Four posts stand in a low warehouse robot, one near each corner. All four steady its outer shell, and the rear two also hold up its cover.

The datum is the flat pad on the cast aluminium frame where the post stands. The frame can be drilled from below. The underside of the cover, 3 mm of plastic, is 185 mm above the pad. The cover comes off often for repairs, and whoever refits it can't see the hole under it. At 130 mm height a sheet-metal arm leaves one side of the post and steadies the outer shell. It meets the shell 95 mm further along the robot than the post's axis.

The closest neighbour is a steel plate 12 mm from the post's axis. Someone pulling at the shell may load the arm with 200 N sideways. The hall is dry. Make it cheap: 1,200 a year.

A piece of square bar needs almost no work. I saw 20 mm 6061-T6 bar to 185 mm, drill and tap it in a jig, and powder-coat it. Square suits the sheet arm, which lies flat on a side, and 10 mm from axis to face leaves 2 mm to the steel plate.

200 N at 130 mm is 26 N m at the foot. The bar bends with 26,000 / 1,333 = 20 MPa. The screw underneath, 10 mm from the tilting edge, is pulled with 2.6 kN. An M6 takes that, in a thread 14 mm deep.

On that screw alone the post could turn. 200 N at 95 mm twists it with 19 N m, and friction under the foot holds about 0.15 x 9 kN x 8 mm = 11 N m; once turned, a corner reaches 13 mm from the axis and strikes the steel plate. So once the post is coated, I press a hardened steel dowel, 4 x 12 mm, into a hole 7 mm deep in its foot, 6 mm off the axis in both directions. I ask the frame's designer for a hole to match in each pad, 4.1 mm wide and 7 mm deep, placed alike at all four posts and not mirrored; the 2 mm to spare let the foot sit flat on the pad. The dowel then bears at most 19 N m / 8.5 mm = 2.2 kN, which is 180 MPa in shear.

The top has an M5 thread for the cover. Its mouth is countersunk to 9 mm, so that a screw put in blind finds its way. An M4 thread goes right through at 130 mm for the arm, so the arm can sit on either of two faces and all four posts are the same.

The model, in CadQuery:

```python
"""Cover post."""

import cadquery as cq

PAD_Z = 42
STAY_Z = 172
COVER_TOP = 230
COVER_T = 3
POST_W = 20
POST_CORNER = 2
POST_MOUTH = 9
POST_H = COVER_TOP - COVER_T - PAD_Z
PITCH = {3: 0.5, 4: 0.7, 5: 0.8, 6: 1, 8: 1.25, 10: 1.5}


def drill(d, depth):
    """A drill that points up from the origin, with its cone beyond that depth."""
    return (
        cq.Workplane("XZ")
        .polyline([(0, 0), (d / 2, 0), (d / 2, depth), (0, depth + 0.3 * d)])
        .close()
        .revolve(360, (0, 0), (0, 1))
    )


def thread_drill(d, depth):
    """The drill for a thread tapped to that depth, three pitches deeper."""
    return drill(d - PITCH[d], depth + 3 * PITCH[d])


POST_THREAD = 14
POST_DOWEL, POST_DOWEL_AT, POST_DOWEL_DEPTH = 4, (6, 6), 7

post = (
    cq.Workplane("XY")
    .box(POST_W, POST_W, POST_H, centered=(True, True, False))
    .edges("|Z")
    .fillet(POST_CORNER)
    .faces(">Z")
    .workplane(origin=(0, 0, POST_H))
    .cskHole(5, POST_MOUTH, 90, depth=POST_THREAD)  # the countersink leads the cover's screw in
    .cut(thread_drill(5, POST_THREAD).rotate((0, 0, 0), (1, 0, 0), 180).translate((0, 0, POST_H)))
    .faces("<Z")
    .workplane(origin=(0, 0, 0))
    .hole(6, POST_THREAD)
    .cut(thread_drill(6, POST_THREAD))
    .cut(drill(POST_DOWEL, POST_DOWEL_DEPTH).translate((*POST_DOWEL_AT, 0)))  # its dowel keeps the post from turning on the screw
    .faces(">X")
    .workplane(origin=(POST_W / 2, 0, STAY_Z - PAD_Z))
    .hole(4)
)

result = post
```
